In every cell a conductive layer has to lead water from one side to the other and carry 46 A through its thickness. Datum: cell centre, x along the flow, y across, mm.

It sits in a frame window 49.2 × 53.2, corners R0.5, with 0.4 of height left. A flat titanium plate lies on top. Underneath is a slotted sheet with 25 slots along x, 1 wide at pitch 2 (y = −24 to 24), interrupted by ties 1 wide at x = ±8 and ±24. Below that is the porous felt that needs the water.

Water enters through 25 openings in one long side of the window and leaves through 25 in the other, at x = ±24.6, one on each slot's line and next to the plate. No channel may be blocked, and the water must be driven down towards the felt.

Mean pressure through the layer is 5.1 MPa. It is wet with oxygenated water at 75 °C. We need 6,800 a year.

The sheet is 0.4 mm titanium, 49 × 53 mm, so it fills the height and drops into the window with 0.1 mm all round. Titanium stands the oxygenated water, and sputtered platinum keeps the contact faces conductive. At 6,800 a year it is slotted and blanked from strip.

The 25 rows of slots match the sheet below, 1 mm wide at pitch 2, so the ribs lie rib on rib. Ribs fill half the width, so they carry about 5.1 × 2 = 10 MPa.

Each row has three slots. The outer two run out through the rim, which opens every channel to its inlet and outlet. Two lines of ties, 1 mm wide at x = ±10, hold the ribs together. They stand clear of the lower sheet's ties at ±8, so water blocked by a tie dives through the lower slot, along the felt, and comes up again beyond.

CAD program (build123d, mm):

```python
"""Anode flow field. Lies against the plate, open to the inlets and outlets in the window's sides. Its ties turn all the water through the slots of the screen, the sheet below, along the felt."""

from math import ceil
from build123d import *

ANODE = (49, 53)
INLAY_R = 0.4
SCREEN_T = 0.4  # flow field and screen: with the felt they fill the anode frame
CHANNELS, CHANNEL_PITCH, CHANNEL_W = 25, 2, 1  # at a mean pressure of 5.1 MPa, 10 MPa on the ribs and 16 of bending in the felt, where it spans the screen's slots
TIE_W = 1
FIELD_TIE_PITCH = 20


def oblong(size, radius, grow=0):
    """A rounded rectangle, grown all round."""
    with BuildSketch() as plan:
        RectangleRounded(size[0] + 2 * grow, size[1] + 2 * grow, radius + grow)
    return plan.sketch


def slot_places(pitch):
    """The middles of the slots along every channel; the last ones leave a whole tie at the rim, or run out through it."""
    return GridLocations(pitch, CHANNEL_PITCH, ceil((ANODE[0] - 2 * TIE_W) / pitch), CHANNELS)


pitch = FIELD_TIE_PITCH

with BuildPart() as sheet:
    with BuildSketch():
        add(oblong(ANODE, INLAY_R))
        with slot_places(pitch):
            SlotOverall(pitch - TIE_W, CHANNEL_W, mode=Mode.SUBTRACT)
    extrude(amount=SCREEN_T)

result = sheet.part
```
